Outer wheels of a shop-floor cart turn on a fixed axle. The hub's open end must be closed against dust, yet a fitter has to reach the axle's screw. On some wheels the same part also holds a thin cover disc.

Distances are outward from the wheel's middle plane.
- Hub bore 139.96 mm, open at 58. A circlip in it ends at 44.
- The axle's end cap, 108 mm across, reaches 65, and its screw head, 30 mm across, reaches 85. Both stand still while the wheel turns.
- Cover disc: 146 mm bore, lying from 95 to 100.
- A lid, 13 mm thick and 125 across, closes the access. It has a spigot of 89.8 mm, 3 long, and three M4 on a 110 mm circle.
- With its lid, everything stays within 123.
- No load beyond knocks. 168 a year.

Two press seats do all the holding, so neither hub nor disc needs screws. The inner seat, 140.06 mm, goes about 10 mm into the hub and stops on a shoulder at its face. It ends 2 mm short of the circlip. The outer seat, 146.1 mm, grips the disc, and a 3 mm flange of 156 mm keeps it from coming off.

Inside, a room of 116 mm diameter clears the standing axle cap by 4 mm all round, and the screw head by 11 in depth. The front wall is 7 mm thick, enough for the three M4 threads. Its 90 mm opening takes the lid's spigot and lets a key reach the axle's screw. With the lid on, the whole ends at 116.

It is turned from S355 tube, which saves boring out solid bar. Both seats are finish-turned to ±0.02 mm, which a lathe holds at this size and the press fit of 0.1 mm allows.

The part in OpenSCAD (millimetres):

```openscad
// Hub cap.

$fn = 180;
eps = 0.01;

TYRE_W = 190;
PRESS_FIT = 0.1;
COVER_T = 5;
CAP_BODY_D = 146;
CAP_FLANGE_D = 156;
CAP_SCREW_PCD = 110;
CAP_SCREWS = 3;
CAP_HOLE_D = 90;
BEARING_D = 140;
HUB_SEAT_D = BEARING_D - 0.04;  // P6 seat for the turning cup of a 90 x 140 x 80 hub bearing
HUB_Z = [-55, 58];

CAP_Z = [HUB_Z[1] - 12, TYRE_W / 2 + COVER_T];
CAP_ROOM = [116, 96];
CAP_SEATS = [HUB_SEAT_D + PRESS_FIT, CAP_BODY_D + PRESS_FIT];
CAP_BACK = [
    [BEARING_D - 2, CAP_Z[0]],
    [CAP_SEATS[0], CAP_Z[0] + 2],
    [CAP_SEATS[0], HUB_Z[1]],
    [CAP_BODY_D - 1, HUB_Z[1]],
    [CAP_BODY_D - 1, CAP_Z[1] - 8],
    [CAP_SEATS[1], CAP_Z[1] - 7],
    [CAP_SEATS[1], CAP_Z[1]],
    [CAP_FLANGE_D, CAP_Z[1]]
];
CAP_LID_Z = CAP_Z[1] + 3;

module bolt_circle(pcd, count, start = 0) {
    for (k = [0 : count - 1])
        rotate([0, 0, start + k * 360 / count])
            translate([pcd / 2, 0, 0])
                children();
}

// A half section (diameter, z) to revolve about Z.
module section(points) {
    polygon([for (p = points) [p[0] / 2, p[1]]]);
}

module hub_cap() {
    difference() {
        rotate_extrude()
            section(concat(
                [[CAP_HOLE_D, CAP_ROOM[1]], CAP_ROOM, [CAP_ROOM[0], CAP_Z[0]]],
                CAP_BACK,
                [[CAP_FLANGE_D, CAP_LID_Z], [CAP_HOLE_D, CAP_LID_Z]]
            ));
        bolt_circle(CAP_SCREW_PCD, CAP_SCREWS, 30)
            translate([0, 0, CAP_ROOM[1] - eps])
                cylinder(r = 2, h = CAP_LID_Z - CAP_ROOM[1] + 2 * eps);
    }
}

hub_cap();
```
